- Closes the rear of an air-operated spray gun, holds its return springs and stops its piston.
- Datum: the body's rear end face. The body has an M52 x 1.5 male thread for 14.5 mm ahead of it, and a 54 mm shoulder 18 mm ahead.
- Piston: a 43.8 mm skirt with a 29.5 mm bore. It rests 4 mm ahead of the datum and must stop at the datum.
- Springs: 28 mm outside, bearing on a steel disc 29.2 mm across and 1 mm thick, whose front face must sit 15.5 mm behind the datum.
- Piston thrust: 874 N at 6 bar.
- The springs can be at 100 kV; people and earthed tools may touch the outside.
- A flat wall passes 29.6 mm from the axis at 17.8 mm ahead, and falls away rearward by 8 degrees.
- Solvent and overspray; removed by hand.

Voltage decides the shape: the end is closed and, behind the joint, the springs are wrapped in solid acetal. The spring room is 29.5 mm across and ends 16.5 mm behind the datum, which puts the disc's face at 15.5. Round it the cap is at least 58 mm across, which makes the wall 14.25 mm, and the end is 11 mm thick, so that it finishes 27.5 mm behind the datum. With an earthed tool against the cap, the stress behind the joint is 10 kV/mm at most in the round wall and the end, but over twice that within 0.3 mm of the steel disc's sharp edge. Acetal stands about 20 kV/mm, but only for a short time and in plates 2 to 3 mm thick; thicker ones stand less per millimetre. A lighter cap, 42 mm across with a 5.5 mm end, would see 18 kV/mm in the end and 19 at the bore of its 6.25 mm wall; it would have no margin and could break down under a hand. Even at 10 kV/mm the margin is under two, and at the disc's edge it is less, so each production batch still needs a proof test.

The joint with the body is the other way out for the voltage. From the springs it is 11 mm outward to the thread, 18 mm along it and 1 mm under the cap's front edge to the rim of the 54 mm shoulder. Air stands 3 kV/mm at best, or 90 kV over those 30 mm, and less along a surface, so a dry joint can spark to a finger. The thread and the faces that meet must be filled with silicone-free dielectric grease each time the cap is fitted.

Grease does not mend the thin place over the thread. Behind the resting piston a 4 mm gap lets the springs' air reach the body's bore, 22 mm from the axis. That air sparks over first, and then 4 mm of body and 5 mm of cap hold the 100 kV alone: 11 kV/mm, and 13 at the bore. A straight 58 mm cap would leave only 3 mm over the thread and see 14 kV/mm, and 16 at the bore. The wider cap is better but still misses the 10 kV/mm held elsewhere, and can break down here under a hand. It would have to be 70 mm across from its front edge to 10 mm behind the datum, which makes 13 mm of acetal and 10 kV/mm at most, but that would cut 5.4 mm into the flat wall. The designer of the adapter, which carries the gun and has that wall, is therefore asked to set the gun 6 mm further from it, so that the cap can grow to 70 mm. Until both are done the cap is not safe to touch with the voltage on, and the gun must not be run at voltage where people or earthed tools can reach it.

A shoulder at the datum meets the body's end and also stops the piston. The thread engages over 11 mm, where 874 N gives about 1 MPa of shear.

Outside, the cap is 58 mm across at its front edge and widens as the wall falls away, to 63 mm at the datum, with 0.6 mm to spare. From 10 mm behind the datum it steps down to 58 mm to save weight; the voltage forbids a deeper step. It is turned in two chuckings, with a relief where the thread ends.

CAD program (CadQuery, mm):

```python
"""Piston cap. z runs rearward along the axis; the datum, the body's rear end face, is at z = BODY_END."""

import cadquery as cq

BODY_END = 85
PISTON_CAP_D, PISTON_CAP_Z, PISTON_CAP_STEP, PISTON_CAP_TAIL_D, PISTON_CAP_END = 63, 67, 95, 58, 112.5  # tail and end hold 100 kV at 10 kV/mm at most, but for the disc's edge
PISTON_CAP_FRONT_D = 58  # widens to PISTON_CAP_D at the datum, 0.6 clear of the flat wall
REAR_THREAD = 52
SPRING_FLOOR = 100.5
PISTON_SPRING_D = 28

SPRING_ROOM_D, SPRING_ROOM_END = PISTON_SPRING_D + 1.5, SPRING_FLOOR + 1

front = PISTON_CAP_Z + 0.2
front_r, cap_r, tail_r = PISTON_CAP_FRONT_D / 2, PISTON_CAP_D / 2, PISTON_CAP_TAIL_D / 2
thread_r, room_r = REAR_THREAD / 2, SPRING_ROOM_D / 2

# the front chamfer takes 0.5 along the widening wall
flare = cq.Vector(cap_r - front_r, BODY_END - front).normalized() * 0.5

# half section, (radius, z)
outer = [
    (front_r - 0.5, front),
    (front_r + flare.x, front + flare.y),
    (cap_r, BODY_END),
    (cap_r, PISTON_CAP_STEP - 1.2),
    (cap_r - 1.2, PISTON_CAP_STEP),
    (tail_r, PISTON_CAP_STEP),
    (tail_r, PISTON_CAP_END - 1.2),
    (tail_r - 1.2, PISTON_CAP_END),
]
inner = [
    (0, PISTON_CAP_END),
    (0, SPRING_ROOM_END),
    (room_r, SPRING_ROOM_END),
    (room_r, BODY_END + 0.5),
    (room_r + 0.5, BODY_END),
    (thread_r + 0.25, BODY_END),
    (thread_r + 0.25, BODY_END - 3.5),
    (thread_r, BODY_END - 3.5),
    (thread_r, front + 0.4),
    (thread_r + 0.4, front),
]

result = cq.Workplane("XZ").polyline(outer + inner).close().revolve(360, (0, 0, 0), (0, 1, 0))
```
